On the side of a robot's lower arm, twelve M12 screws and a grease plug lie in a round well at the elbow. Please design the lid for it.

The well is 192 mm across and 27 mm deep, and the screw heads stay well below its edge. Round it runs a flat ledge out to a diameter of 225 mm, 3 mm below the floor of the surrounding pocket. The ledge has three M4 threads, 9 mm deep, on a circle of 201 mm at 17°, 137° and 257°.

The lid keeps chips and dirt off the screws and carries no load except a careless knock. Fitters take it off at each grease change. It is painted like the arm, and as it is one of the arm's most visible faces, a blank disc won't do. 400 a year.

With no load to carry, the lid can be thin and light. It is a disc 222 mm across and 4 mm thick, which leaves 1.5 mm all round in its recess for paint and casting tolerance.

The visible face has three raised islands and a round boss, all 2 mm high. Sand casting in A356 gives that relief without milling it, and a pattern for a flat disc is cheap enough at 400 a year. The rim has 3° of draft, so that it leaves the sand cleanly. The sides of the islands and the boss lean in by the same 3°, which is 0.1 mm over their height: upright, they would drag sand along.

Only two things are machined: the back, so the lid lies flat on the ledge, and three 4.5 mm holes for the M4 screws. The islands stay clear of these holes, so the heads bear on the flat 4 mm disc. Three screws are quick to undo at a grease change.

The part in build123d (millimetres):

```python
"""Elbow cover."""

import functools
import math
from collections import namedtuple
from build123d import *

PITCH = {3: 0.5, 4: 0.7, 5: 0.8, 6: 1, 8: 1.25, 10: 1.5, 12: 1.75, 16: 2}
TAP_DRILL = {3: 2.5, 4: 3.3, 5: 4.2, 6: 5, 8: 6.8, 10: 8.5, 12: 10.2, 16: 14}
CLEARANCE = {3: 3.4, 4: 4.5, 5: 5.5, 6: 6.6, 8: 9, 10: 11, 12: 13}  # ISO 273; M12 takes the fine series, so that the heads don't sink into the iron
DRILL_POINT, JIG_POINT = 140, 118
PLUG_TAPPED = 14


def ring_of(circle, angles):
    """Points on a bolt circle: so many at even steps, or at the angles listed."""
    if isinstance(angles, int):
        angles = [(k + 0.5) * 360 / angles for k in range(angles)]
    return [(circle / 2 * math.cos(math.radians(a)), circle / 2 * math.sin(math.radians(a))) for a in angles]


def in_groups(count, step, middles=(90, 210, 330)):
    return tuple(middle + (k - (count - 1) / 2) * step for middle in middles for k in range(count))


def moved(plane, x=0, y=0, z=0, turn=0):
    """A plane shifted along its own axes and turned about its normal."""
    return Plane(plane.location * Location((x, y, z), (0, 0, turn)))


Hub = namedtuple("Hub", "skirt skirt_end pocket nose_at nose cover floor boss_angle")
TOP_HUB = Hub(125, -34, 115, 116, 62, 111, -110, 33)
HUB_COVER_T = 4
RELIEF_T = 2
RELIEF_LEAN = RELIEF_T * math.tan(math.radians(3))  # how far the sides of the islands and the boss lean in, for 3 degrees of draft
COVER_BOSS = 28


def outline(points):
    """A face from its corners, (x, y) or (x, y, radius)."""
    spots, edges, bends = [Vector(*p[:2]) for p in points], [], []
    for k, (here, corner) in enumerate(zip(spots, points)):
        back, on = (spots[k - 1] - here).normalized(), (spots[(k + 1) % len(spots)] - here).normalized()
        half, radius = math.radians(back.get_angle(on)) / 2, corner[2] if len(corner) > 2 else 0
        leg = radius / math.tan(half) if radius else 0
        crown = here + (back + on).normalized() * (radius / math.sin(half) - radius) if radius else None
        bends.append((here + back * leg, crown, here + on * leg))
    for (start, crown, end), following in zip(bends, bends[1:] + bends[:1]):
        if crown is not None:
            edges.append(Edge.make_three_point_arc(start, crown, end))
        if (following[0] - end).length > 1e-6:
            edges.append(Edge.make_line(end, following[0]))
    face = Face(Wire(edges))
    return face if face.normal_at().Z > 0 else -face


def disc(diameter, x=0, y=0):
    return Face(Wire.make_circle(diameter / 2, Plane((x, y, 0))))


def prism(plane, face, start, end, draft=0, edge=0, mode=Mode.ADD):
    """Extrudes a face along the plane's normal. It narrows toward its end by the draft, and may be rounded there."""
    way = plane.z_dir * math.copysign(1, end - start)
    section = plane.offset(start) * (face if end > start else -face)
    solid = Solid.extrude_taper(section, way * abs(end - start), draft) if draft else Solid.extrude(section, way * abs(end - start))
    if edge:
        solid = solid.fillet(edge, solid.faces().sort_by(Axis((0, 0, 0), way))[-1].edges())
    add(solid, mode=mode)


def round_solid(plane, profile):
    """The solid that a profile of (radius, z) corners makes about the plane's normal."""
    section = Plane(plane.origin, plane.x_dir, -plane.y_dir) * outline(profile)
    return Solid.revolve(section, 360, Axis(plane.origin, plane.z_dir))


def turned(plane, profile, at=((0, 0),), mode=Mode.ADD):
    add([round_solid(moved(plane, x, y), profile) for x, y in at], mode=mode)


Flat = namedtuple("Flat", "name plane face level way", defaults=(0, 1))  # a face that the casting has stock on
Seat = namedtuple("Seat", "name plane d mouth floor lead cored angle", defaults=(0, False, 45))  # a round bore or recess, and its lead-in
Groove = namedtuple("Groove", "name plane d mouth floor")  # in the wall of a bore
Recess = namedtuple("Recess", "name plane face mouth floor")
Holes = namedtuple("Holes", "name plane at kind size mouth floor")  # kind: drill, tap, plug (a passage with a fine thread), ream, counterbore, sink (by a jig drill)


def hole_sizes(holes):
    """Diameter and depth of the drill, which runs on past a thread or a reamed seat."""
    depth = abs(holes.mouth - holes.floor)
    if holes.kind == "tap":
        return TAP_DRILL[holes.size], depth + 2 * PITCH[holes.size]
    if holes.kind == "ream":
        return holes.size - 0.2, depth + 1.5
    return holes.size - (holes.kind == "plug"), depth


def machine(cuts):
    """Takes the bores, recesses and holes of a list out of the piece."""
    seats, drilled = [], []
    for cut in cuts:
        if isinstance(cut, Flat):
            continue
        way = math.copysign(1, cut.mouth - cut.floor)
        over = cut.mouth + way
        if isinstance(cut, Seat):
            r = cut.d / 2
            mouth = [(r, cut.mouth - way * cut.lead / math.tan(math.radians(cut.angle))), (r + cut.lead, cut.mouth), (r + cut.lead, over)] if cut.lead else [(r, over)]
            seats.append(round_solid(cut.plane, [(0, cut.floor), (r, cut.floor), *mouth, (0, over)]))
        elif isinstance(cut, Groove):
            drilled.append(round_solid(cut.plane, [(0, cut.floor), (cut.d / 2, cut.floor), (cut.d / 2, cut.mouth), (0, cut.mouth)]))
        elif isinstance(cut, Recess):
            seats.append(Solid.extrude(cut.plane.offset(cut.floor) * cut.face, cut.plane.z_dir * (over - cut.floor)))
        else:
            drill, depth = hole_sizes(cut)
            r, bottom = cut.size / 2, cut.mouth - way * depth
            point = [(0, bottom - way * drill / 2 / math.tan(math.radians((JIG_POINT if cut.kind in ("sink", "plug") else DRILL_POINT) / 2))), (drill / 2, bottom)]
            step = cut.mouth - way * PLUG_TAPPED if cut.kind == "plug" else cut.floor
            profile = {"drill": point, "sink": point, "counterbore": [(0, bottom), (r, bottom)]}.get(cut.kind, [*point, (drill / 2, step), (r, step)])
            drilled += [round_solid(moved(cut.plane, x, y), [*profile, (r, over), (0, over)]) for x, y in cut.at]
    for tools in (seats, drilled):
        if tools:
            add(tools, mode=Mode.SUBTRACT)


def hub_cover_holes(hub):
    return ring_of(2 * hub.cover - 21, [17, 137, 257])


RELIEF = [(0.58, 0), (0.61, 9), (0.68, 16), (0.68, 25), (0.67, 34), (0.72, 42), (0.82, 44), (0.9, 37), (0.92, 24), (0.92, 8)]  # half an island: share of the radius, angle


@functools.cache
def hub_cover_skin(hub):
    """A disc with a raised island over each group of four M12 screws in the well, and a round boss between two of the islands."""
    rim = RELIEF + [(share, -angle) for share, angle in RELIEF[:0:-1]]
    with BuildPart() as cover:
        prism(Plane.XY, disc(2 * hub.cover), 0, HUB_COVER_T, 3)
        for middle in in_groups(1, 0):
            foot = [Vector(share * hub.cover, 0, HUB_COVER_T).rotate(Axis.Z, middle + angle) for share, angle in rim]
            inward = [(foot[k - 1] - foot[(k + 1) % len(foot)]).normalized().rotate(Axis.Z, 90) for k in range(len(foot))]
            top = [spot + way * RELIEF_LEAN + Vector(0, 0, RELIEF_T) for spot, way in zip(foot, inward)]
            add(Solid.make_loft([Wire([Edge.make_spline(spots, periodic=True)]) for spots in (foot, top)]))
        turned(Plane.XY, [(0, HUB_COVER_T), (COVER_BOSS / 2, HUB_COVER_T), (COVER_BOSS / 2 - RELIEF_LEAN, HUB_COVER_T + RELIEF_T), (0, HUB_COVER_T + RELIEF_T)],
               ring_of(2 * hub.cover - COVER_BOSS - 8, [hub.boss_angle]))
    return cover.part


def hub_cover_cuts(hub):
    return [Flat("back", Plane.XY, None, 0, -1), Holes("screws", Plane.XY, hub_cover_holes(hub), "drill", CLEARANCE[4], 0, HUB_COVER_T + 1)]


hub = TOP_HUB

with BuildPart() as cover:
    add(hub_cover_skin(hub))
    machine(hub_cover_cuts(hub))

result = cover.part
```
